Fixed rear box of a rack console drawer, housing mains parts and boards. Datum: x from the middle, y forward from the rear face, z from the underside.

- Side channels' rear tabs: M4 at x ±211.5, z 21.5 and x 211.5, z 8; 60 N vertical a side.
- Slides pass outside x ±206, ending at y 7.5. Drawer begins at y 74.5.
- Cover underside: z 42; M3 at x ±81, y 5.5.
- Rear openings (x/z): inlet 27.5×20, 132/28; switch 13×19.2, 99/28.5; USB 73/29.1, 50/29.1; D-subs 18.5/31.9, −40.5/31.9; audio −7.5/32.6, −66.5/32.6; mains plug's retainer, two holes Ø2.5, 112/36.5, 152/19.
- Front: cable arm, M3 at −124/16, −112/16; loom hole Ø18, −92/25.
- Floor (x/y): main board −75/49.5, 81/49.5, −75/22.5, 61/24.5; supply 69.9×44.5 about −155/36.5; insulated mains run along y 36.5; two earth points near x 175.
- 3,000 yearly.

Most of the work here is holes, so the pan is punched flat from 1.0 mm DC01 steel, then folded and powder-coated. The coat insulates, and on it the protective earth's terminals would have no sure contact with the pan. A land of Ø10 round each earth point is therefore masked on the inside, 1 mm wider all round than the Ø8 terminals, which sit on bare steel. That takes two masking discs a pan, 6,000 a year. A new opening costs a program change and no tool.

The side walls stand at x ±205, 1 mm inside the slides. The front wall is 72.5 mm from the rear face and leaves 2 mm to the drawer. The channel tabs lie further out than the side walls, so the rear wall runs on behind the slides as two wings, to x ±220.

An M3 thread cut in 1 mm sheet has only two turns. The pan therefore has holes for clinched nuts and standoffs. Two lips, 12 mm wide, fold forward from the top of the rear wall to take two of the cover's screws.

Three straps are lanced out of the floor for cable ties, which hold the mains run without screws near it.

The model, in FreeCAD:

```python
"""Rear pan. Here y runs rearward and the rear face lies at y = 438.5, so the brief's y is 438.5 less this one."""

import math

import FreeCAD as App
import Part
from FreeCAD import Vector

SHEET, HEAVY = 1.0, 1.5  # steel gauges, each bent at an inside radius of one thickness
STANDOFF = 4.2
CLINCH_M4 = 5.4
PCB = 1.6
BRIDGE = (18, 4, 3)
HEIGHT = 43
DEPTH = 440
BOX_X, BOX_FRONT, BOX_REAR, BOX_TOP = 205, 366, DEPTH - HEAVY, HEIGHT - SHEET
LIP_SCREW = (81, 433)
TAB_X, TAB_Z, EARTH_Z = 211.5, HEIGHT / 2, 8
INLET, ROCKER, RETAINER_HOLES = (132, 28), (99, 28.5), [(112, 36.5), (152, 19)]
USB_X, VGA_X, SERVER_X, AUDIO_X = (73, 50), 18.5, -40.5, (-7.5, -66.5)
USB_UP = 3.5
DSUB_UP = 6.3
AUDIO_UP = 7
JACK_PITCH = 25
MAIN_Z = 24
MAIN_HOLES = [(-75, 389), (81, 389), (-75, 416), (61, 414)]
SUPPLY = (-155, 402)
SUPPLY_PITCH = (69.9, 44.5)
SUPPLY_HOLES = [(SUPPLY[0] + i * SUPPLY_PITCH[0] / 2, SUPPLY[1] + j * SUPPLY_PITCH[1] / 2) for i in (-1, 1) for j in (-1, 1)]
GROMMET, GROMMET_HOLE = (-92, 25), 18  # the looms' plugs pass this hole
MAINS_Y = 402
MAINS_TIES = (-95, 0, 95)
EARTH_STUDS = [(175, 405), (175, 380)]  # inside, a land of 10 diameter round each is masked from the coat
ARM_X = -118
ARM_SCREWS = [(ARM_X - 6, 16), (ARM_X + 6, 16)]


def mirrored(points):
    """A half outline with its mirror image in x."""
    return [*points, *[(-x, y) for x, y in reversed(points)]]


def block(xs, ys, zs):
    return Part.makeBox(xs[1] - xs[0], ys[1] - ys[0], zs[1] - zs[0], Vector(xs[0], ys[0], zs[0]))


def round_bends(box, along, radius):
    """Round the bottom edges of a box that run along X or Y."""
    bottom = box.BoundBox.ZMin + 0.01
    edges = [e for e in box.Edges if e.BoundBox.ZMax < bottom]
    if along == "X":
        bends = [e for e in edges if e.BoundBox.XLength > 0.01]
    else:
        bends = [e for e in edges if e.BoundBox.YLength > 0.01]
    return box.makeFillet(radius, bends)


def channel(xs, ys, along):
    """A floor with a wall bent up at each side, running along X or Y."""
    tx, ty = (0, SHEET) if along == "X" else (SHEET, 0)
    outer = block(xs, ys, (0, BOX_TOP))
    inner = block((xs[0] + tx, xs[1] - tx), (ys[0] + ty, ys[1] - ty), (SHEET, BOX_TOP))
    return round_bends(outer, along, 2 * SHEET).cut(round_bends(inner, along, SHEET))


def wall_holes(y, points, d):
    return [Part.makeCylinder(d / 2, SHEET, Vector(x, y, z), Vector(0, 1, 0)) for x, z in points]


def floor_holes(points, d):
    return [Part.makeCylinder(d / 2, SHEET, Vector(x, y, 0)) for x, y in points]


def prism(outline, origin, depth):
    """An outline in x and z, extruded rearward from its origin."""
    corners = [origin + Vector(x, 0, z) for x, z in outline]
    return Part.Face(Part.makePolygon(corners + corners[:1])).extrude(Vector(0, depth, 0))


dsub_row = [(x, MAIN_Z + PCB + DSUB_UP) for x in (VGA_X, SERVER_X)]
jack_row = [(x + k * JACK_PITCH / 2, z) for x, z in dsub_row for k in (1, -1)]
tab_row = [(TAB_X, TAB_Z), (-TAB_X, TAB_Z), (TAB_X, EARTH_Z)]

floor_x, floor_y = (2.5 - BOX_X, BOX_X - 2.5), (BOX_FRONT + 2.5, BOX_REAR - 2.5)
rear_wall, board_top = (BOX_REAR - SHEET, BOX_REAR), MAIN_Z + PCB
front, rear = BOX_FRONT, rear_wall[0]

pan = channel((-BOX_X, BOX_X), floor_y, "Y").fuse(channel(floor_x, (BOX_FRONT, BOX_REAR), "X"))
pan = pan.fuse(block((-220, 220), rear_wall, (2.2, BOX_TOP)))  # wings behind the slides

# screw lips, with a relief at each end
lip_foot = BOX_TOP - 2.5 * SHEET
bend_y, bend_z = BOX_REAR - 2 * SHEET, BOX_TOP - 2 * SHEET
for x in (-LIP_SCREW[0], LIP_SCREW[0]):
    start = x - 6
    outer_bend, inner_bend = [
        Part.Arc(
            Vector(start, bend_y + r, bend_z),
            Vector(start, bend_y + r * math.sqrt(0.5), bend_z + r * math.sqrt(0.5)),
            Vector(start, bend_y, bend_z + r),
        ).toShape()
        for r in (2 * SHEET, SHEET)
    ]
    flange = Part.makePolygon([
        Vector(start, bend_y, BOX_TOP),
        Vector(start, LIP_SCREW[1] - 5, BOX_TOP),
        Vector(start, LIP_SCREW[1] - 5, BOX_TOP - SHEET),
        Vector(start, bend_y, BOX_TOP - SHEET),
    ])
    foot = Part.makePolygon([
        Vector(start, BOX_REAR - SHEET, bend_z),
        Vector(start, BOX_REAR - SHEET, lip_foot),
        Vector(start, BOX_REAR, lip_foot),
        Vector(start, BOX_REAR, bend_z),
    ])
    profile = Part.Wire([outer_bend, *flange.Edges, inner_bend, *foot.Edges])
    lip = Part.Face(profile).extrude(Vector(12, 0, 0))
    screw = Part.makeCylinder(STANDOFF / 2, SHEET, Vector(x, LIP_SCREW[1], BOX_TOP - SHEET))
    relief = block((x - 6 - 1.5 * SHEET, x + 6 + 1.5 * SHEET), rear_wall, (lip_foot, BOX_TOP + 1.5 * SHEET))
    pan = pan.cut(relief).fuse(lip.cut(screw))

pan = pan.cut(wall_holes(rear, tab_row, CLINCH_M4))
pan = pan.cut(wall_holes(front, ARM_SCREWS, STANDOFF))

windows = [
    (INLET, 27.5, 20),  # IEC C14
    (ROCKER, 13, 19.2),
    *[((x, board_top + USB_UP), 15.5, 8) for x in USB_X],  # USB type A
]
for (x, z), width, height in windows:
    pan = pan.cut(block((x - width / 2, x + width / 2), rear_wall, (z - height / 2, z + height / 2)))

dsub = mirrored([(8.6 + 0.5, 4 + 0.5), (7.2 + 0.5, -4 - 0.5)])
for x, z in dsub_row:
    opening = prism(dsub, Vector(x, rear, z), SHEET)
    corners = [e for e in opening.Edges if e.BoundBox.YLength > SHEET / 2]
    pan = pan.cut(opening.makeFillet(2 + 0.5, corners))

pan = pan.cut(wall_holes(rear, jack_row, 3.7))
pan = pan.cut(wall_holes(rear, [(x, board_top + AUDIO_UP) for x in AUDIO_X], 7))
pan = pan.cut(wall_holes(rear, RETAINER_HOLES, 2.5))
pan = pan.cut(wall_holes(front, [GROMMET], GROMMET_HOLE))
pan = pan.cut(floor_holes(MAIN_HOLES + SUPPLY_HOLES, STANDOFF))
pan = pan.cut(floor_holes(EARTH_STUDS, 4))

# straps for cable ties, lanced out of the floor
l, w, h = BRIDGE
for x in MAINS_TIES:
    strap = prism(mirrored([(l / 2, 0), (l / 2 - h, h)]), Vector(x, MAINS_Y - w / 2, SHEET), w)
    pan = pan.fuse(strap).cut(strap.translated(Vector(0, 0, -SHEET)))

result = pan.removeSplitter()
Part.show(result)
```
